Installers open this wiring box once to connect a heater, and then it must keep out water jets for years.

Datum: the box's middle and the top face of its rim, in mm.

- Rim: 119 x 139, 1.9 thick.
- The lid rests on four standoffs with M5 threads at (+-51.5, +-61.5), their tops 4.1 above the rim's face.
- A soft gasket, 5 thick when free, is bonded under the lid between 100 x 120 and 112 x 132. At each corner it passes inside the standoff, 4.5 from its axis. The lid must press it evenly.
- On one side, the heater panel's end stands 65 from the middle along the 119 direction. It can shift slightly, so the lid must not touch it.
- Jets shouldn't strike the gasket directly.
- Opened only with a tool. Salt air.
- 300 a year.

A flat plate would seal, but jets would hit the gasket's edge and the plate could bow between screws. I fold a skirt down all round and weld its corners shut, which stiffens the plate and stops the jets. The lid is 1.9 mm 316L, laser-cut, folded and TIG-welded.

It measures 124 x 144 mm outside, so the skirt clears the rim by 0.6 mm on each side and the heater panel by 65 - 62 = 3 mm. The lid is 9 mm high in all. Its skirt hangs 7.1 mm below the underside and ends 1.1 mm below the rim, so water has to turn upward to reach the seal.

The four screw holes are 5.5 mm, which gives M5 screws some play for the folding and welding tolerances. They lie outside the gasket's line and need no seals of their own. The corner cut-outs for folding are also outside it, but each leaves an opening 3.8 mm square, which reaches 1.9 mm below the lid's underside, and a seam gap of 0.2 mm from there down. Left open, they would let a slanting jet strike the gasket. So a TIG weld with 316L filler closes all four corners down to the skirt's edge. The openings are twice as wide as the sheet is thick, so a copper block behind each corner backs the weld. It is dressed flush and then pickled inside and out, as its heat tint would rust in salt air. Tumbling leaves edges that are safe to handle.

The part in build123d (millimetres):

```python
"""Lid, top side up; z = 0 is its underside, 4.1 above the rim's top face."""

from build123d import *

THICK = 1.9
M5_HOLE = 5.5
LID_L, LID_W, LID_H = 124, 144, 9
LID_SCREWS = [(sx * 51.5, sy * 61.5) for sx in (-1, 1) for sy in (-1, 1)]
UP = (Align.CENTER, Align.CENTER, Align.MIN)
CUT = Mode.SUBTRACT


def pan(length, width, height, t):
    """A floor with four folded walls; the blank's corner cut-outs and seams are welded shut and dressed flush."""
    with BuildPart() as part:
        Box(length, width, height, align=UP)
        fillet(part.edges().group_by(Axis.Z)[0], 2 * t)
        with BuildPart(Plane.XY.offset(t), mode=CUT) as room:
            Box(length - 2 * t, width - 2 * t, height, align=UP)
            fillet(room.edges().group_by(Axis.Z)[0], t)
    return part.part


with BuildPart() as lid:
    with Locations(Location((0, 0, THICK), (180, 0, 0))):
        add(pan(LID_L, LID_W, LID_H, THICK))
    with Locations([(x, y, THICK) for x, y in LID_SCREWS]):
        Hole(M5_HOLE / 2)

result = lid.part
```
